Each end of a flower belt turns round a thin roller, which at the outer ends sticks out past the conveyor's side plates. A holder at each end of the roller ties it to the plate and lets it be shifted to take up belt stretch.

Datum: the roller's axis, with x into the conveyor.

- Axle end: 8 mm diameter, does not turn
- Side plate: 3 mm sheet, starting at x = 26 at the outer ends, with two level slots 37 x 6.6 mm centred at x = 71 and 121, 3 mm below the axis
- 11 mm between the plate's inner face and the roller's end
- Nothing higher than 15 mm above the axis
- Screws are driven from outside the plate
- Belt load on each holder: 710 N along x and 215 N down
- Wet surroundings
- 80 a year

The holder is a flat arm inside the side plate, so laser-cut 4.76 mm stainless does it with no folds. That takes under half of the 11 mm beside the roller.

The downward 215 N acts 71 mm from the first screw, a moment of 15 N m. The arm is therefore 27 mm deep there. Bending gives about 27 MPa beside the nut's hole, and the 710 N adds 8. Toward the axle it tapers to a rounded head that stays 9 mm above the axis, below the limit of 15. The 8.2 mm axle hole sees 20 MPa of bearing pressure.

Two 8.8 mm holes take M6 clinch nuts, so nobody has to hold a nut behind the plate. The screws clamp through the slots. At a friction of 0.15 each needs 2.4 kN of tension to hold the 710 N.

CAD program (FreeCAD, mm):

```python
"""Nose holder. The roller's axle lies on the origin."""

import FreeCAD as App
import Part
from FreeCAD import Vector

NOSE_D = 30
BED = 850  # height of the slider bed
NOSE_X, NOSE_SLOTS, NOSE_SLOT_Z, HOLDER_T, HOLDER_LENGTH = 19, (90, 140), 832, 4.76, 165


def plate(points, t):
    """A plate through the points, centred on the XY plane. (x, y, r) rounds that corner."""
    corners = [Vector(x, y, -t / 2) for x, y, r in points]
    solid = Part.Face(Part.makePolygon(corners + corners[:1])).extrude(Vector(0, 0, t))
    for x, y, r in points:
        edges = [e for e in solid.Edges if e.CenterOfMass.distanceToPoint(Vector(x, y, 0)) < 1e-4]
        solid = solid.makeFillet(r, edges)
    return solid


def holes(places, d, depth):
    """Plain holes, down each place's z."""
    return [Part.makeCylinder(d / 2, depth, place, Vector(0, 0, -1)) for place in places]


CLINCH = {5: (6.4, 8.6, 2), 6: (8.8, 11, 4.1), 10: (14, 17.4, 7.5)}

slot_y = NOSE_SLOT_Z - (BED - NOSE_D / 2)
holder = plate([(-10, 9, 8), (HOLDER_LENGTH - NOSE_X, 9, 3), (HOLDER_LENGTH - NOSE_X, -18, 3), (25, -18, 20), (-10, -9, 8)], HOLDER_T)
holder = holder.cut(holes([Vector(0, 0, HOLDER_T / 2)], 8.2, HOLDER_T))
holder = holder.cut(holes([Vector(x - NOSE_X, slot_y, HOLDER_T / 2) for x in NOSE_SLOTS], CLINCH[6][0], HOLDER_T))

result = holder
Part.show(result)
```
